- The fixed stop of a robot's shoulder. In a crash the arm's buffer, 25 mm in diameter, hits it with 22 kN from either side.
- Datum: the shoulder axis and the roof of the base.
- The buffers land squarely on two faces, 16 mm either side of the centreline. Their centres are 69 mm behind the axis and 27 mm above the roof.
- Seat in the cast base: a pocket 84.06 mm across and 20.5 mm deep, with 4.5 mm corner radii. Its front wall is 59.3 mm behind the axis and it is open to the rear.
- In its floor are two M8 threads, 64 mm apart, 70.5 mm behind the axis.
- The arm passes 42 mm above the roof. A round flange lies on the roof and reaches 68.5 mm behind the axis; a notch in it, 34 mm wide and on the centreline, is cut back to 52 mm behind the axis.
- Two earth screws stand on the pocket's floor, 90 mm behind the axis and 68 mm apart.
- Must be replaceable from above.

A 22 kN side blow would overcome the friction under two M8 screws, so I let the pocket take it. The block is a T: its crossbar, 84 × 22 × 20 mm, fits between the pocket's ends with 0.06 mm of play. The two M8 screws only resist tipping, at about 12 kN in the worse one. Their heads are counterbored into the crossbar.

The upright is 32 mm wide and rises 40 mm over the roof, 2 mm under the arm. Above the roof it is 25 mm deep, as deep as the buffer is wide. At its root the section is 32 × 22 mm: 22,000 × 27.5 / (22 × 32² / 6) = 161 MPa, under half the yield of S355.

The T is cut by laser from plate; then the crossbar is milled to fit and given 5 mm corners. The crossbar stays 0.5 mm below the roof and the overhang starts 0.5 mm above it, so the block seats only on the pocket's floor. Zinc plating keeps rust off.

The flange overlaps the crossbar by up to 7 mm, so the block doesn't lift straight out. To change it, switch off the power, turn the arm forward and take off the base's top plate, the two M8 screws and the two earth screws; then slide the block 8 mm back and lift it. The earth screws go back in before the power is switched on.

The part in build123d (millimetres):

```python
"""Buffer block. It is drawn lying on its back, as it comes from the plate, with the crossbar's seat at y = 0."""

import math
from build123d import *

SHOULDER_RANGE = 132
CLEAR = {3: 3.4, 4: 4.5, 5: 5.5, 6: 6.6, 8: 9, 10: 11}  # ISO 273
COUNTERBORE = {3: 6.5, 4: 7.5, 5: 9.5, 6: 11, 8: 14.5}
SHOULDER_STOP = dict(contact=SHOULDER_RANGE + 1, radius=69, block_w=32, pad=(25, 30), pad_z=15, lug_h=28, lug_x=(68, 92, 133), lug_end=24, pin=(10, 30), pin_out=16, pins=[(76, 0), (124, 0)], screws=[(91, 0), (109, 0)])
BLOCK_L, BLOCK_H = 25, 40  # the shoulder's block is a T whose crossbar is sunk in the base's beam: the pocket's ends take the 22 kN, and one screw 12 kN
YOKE_L, YOKE_W, YOKE_T, YOKE_R, YOKE_SCREW_GAP, YOKE_SEAT, YOKE_GAP = 84, 22, 20, 5, 64, 11.5, 0.5  # the gap keeps it under the roof's face, and the block's overhang over it
POCKET_DEPTH = YOKE_T + YOKE_GAP


def polar(radius, angle, centre=(0, 0)):
    return centre[0] + radius * math.cos(math.radians(angle)), centre[1] + radius * math.sin(math.radians(angle))


def bolt_circle(diameter, count, start=0, centre=(0, 0)):
    return [polar(diameter / 2, start + 360 * k / count, centre) for k in range(count)]


YOKE_FLOOR = Plane((0, 0, YOKE_W / 2), x_dir=(1, 0, 0), z_dir=(0, 1, 0))
YOKE_HOLES = bolt_circle(YOKE_SCREW_GAP, 2)


def yoke_plan():
    with BuildSketch(YOKE_FLOOR) as plan:
        RectangleRounded(YOKE_L, YOKE_W, YOKE_R)
    return plan.sketch


on_floor = (Align.CENTER, Align.MIN, Align.MIN)
with BuildPart() as block:
    extrude(yoke_plan(), YOKE_T)
    Box(SHOULDER_STOP["block_w"], POCKET_DEPTH + BLOCK_H, YOKE_W, align=on_floor)
    with Locations((0, POCKET_DEPTH + YOKE_GAP)):
        Box(SHOULDER_STOP["block_w"], BLOCK_H - YOKE_GAP, BLOCK_L, align=on_floor)
    with Locations(YOKE_FLOOR.offset(YOKE_T)), Locations(YOKE_HOLES):
        CounterBoreHole(CLEAR[8] / 2, COUNTERBORE[8] / 2, YOKE_T - YOKE_SEAT)

result = block.part
```
